- Ends the travel of a ball-screw axis before its load strikes the machine's base.
- It stands in the beam's channel, behind the ball screw. Datum: the screw's axis, and the plane where the stop's face must lie.
- Screw: 16 mm in diameter. Channel: 50 mm wide, its floor 22 mm behind the axis. The floor is a 5 mm web of aluminium 6063-T6; once the beam is mounted, a plate lies flat against its back.
- The face carries a buffer, 12 mm in diameter, with an M5 stud 10 mm long, 15.5 mm behind the axis. The nut's flange runs into it.
- Behind the face the channel is free, but for a 1.5 mm sensor lead in its lower corner.
- Worst case: the motor drives on at its peak, 2100 N along the screw.
- The stop must not creep under repeated hits.
- 100 a year.

Between the screw's surface and the floor there are 14 mm. A block 13 mm thick clears the screw by 1 mm, so everything on its front must be sunk. It is milled from 6061-T6 bar, 40 × 26 × 13 mm.

Screws alone could slip under 2100 N, so two 5 mm dowels take the push: 2100 / (2 × 19.6) = 54 MPa in shear. They are tight in the stop and pass into holes through the web.

The buffer pushes 6.5 mm in front of the floor, the web holds the dowels about 2 mm behind it, and the two forces try to tip the block over its far end. Two M4 screws, 20 mm from that end, hold it with 2100 × 8.5 / 20 / 2 = 450 N each. Their heads lie in counterbores 5.4 mm deep, 1.4 mm below the surface.

The M5 thread for the buffer is 11.5 mm deep, so the 10 mm stud seats fully. The 40 mm length keeps it clear of the screws and dowels.

The model, in CadQuery:

```python
"""Cross stop."""

import cadquery as cq

M4_CLEAR, M4_BORE = 4.5, 7.5
M5_PITCH = 0.8
PRESS = 0.01  # what the dowel holes are smaller than their dowels
BUFFER_STUD, BUFFER_STUD_L = 5, 10
DOWEL_DEEP = 8
CROSS_FLOOR = 22
STOP_L = 40
STOP_T = 13
STOP_H = 26
STOP_BUFFER_AT = [(15.5, 0)]
STOP_SINK = 5.4
STOP_SCREWS = [(-20, -6), (-20, 6)]
STOP_DOWELS = [(-32, -6), (-32, 6)]


def tap(body, plane, places, size, deep, pitch):
    """A blind thread, with the core hole three pitches deeper."""
    return (
        body.copyWorkplane(plane)
        .pushPoints(places)
        .hole(size - pitch, deep + 3 * pitch)
        .copyWorkplane(plane)
        .pushPoints(places)
        .hole(size, deep)
    )


def ream(body, plane, places, d, deep):
    """A blind hole for a tight dowel, N7, with room for the reamer's end."""
    return (
        body.copyWorkplane(plane)
        .pushPoints(places)
        .circle((d - 0.2) / 2)
        .cutBlind(deep + 1)
        .copyWorkplane(plane)
        .pushPoints(places)
        .circle(d / 2)
        .cutBlind(deep)
    )


front = CROSS_FLOOR - STOP_T
stop = (
    cq.Workplane("XY")
    .box(STOP_L, STOP_T, STOP_H, centered=(False, False, True))
    .translate((-STOP_L, front, 0))
)
stop = (
    stop.copyWorkplane(cq.Workplane("XZ", origin=(0, front, 0)))
    .pushPoints(STOP_SCREWS)
    .cboreHole(M4_CLEAR, M4_BORE, STOP_SINK, STOP_T)
)
stop = ream(stop, cq.Workplane("XZ", origin=(0, CROSS_FLOOR, 0)), STOP_DOWELS, 5 - PRESS, DOWEL_DEEP)
stop = tap(stop, cq.Workplane("YZ"), STOP_BUFFER_AT, BUFFER_STUD, BUFFER_STUD_L + 1.5, M5_PITCH)

result = stop
```
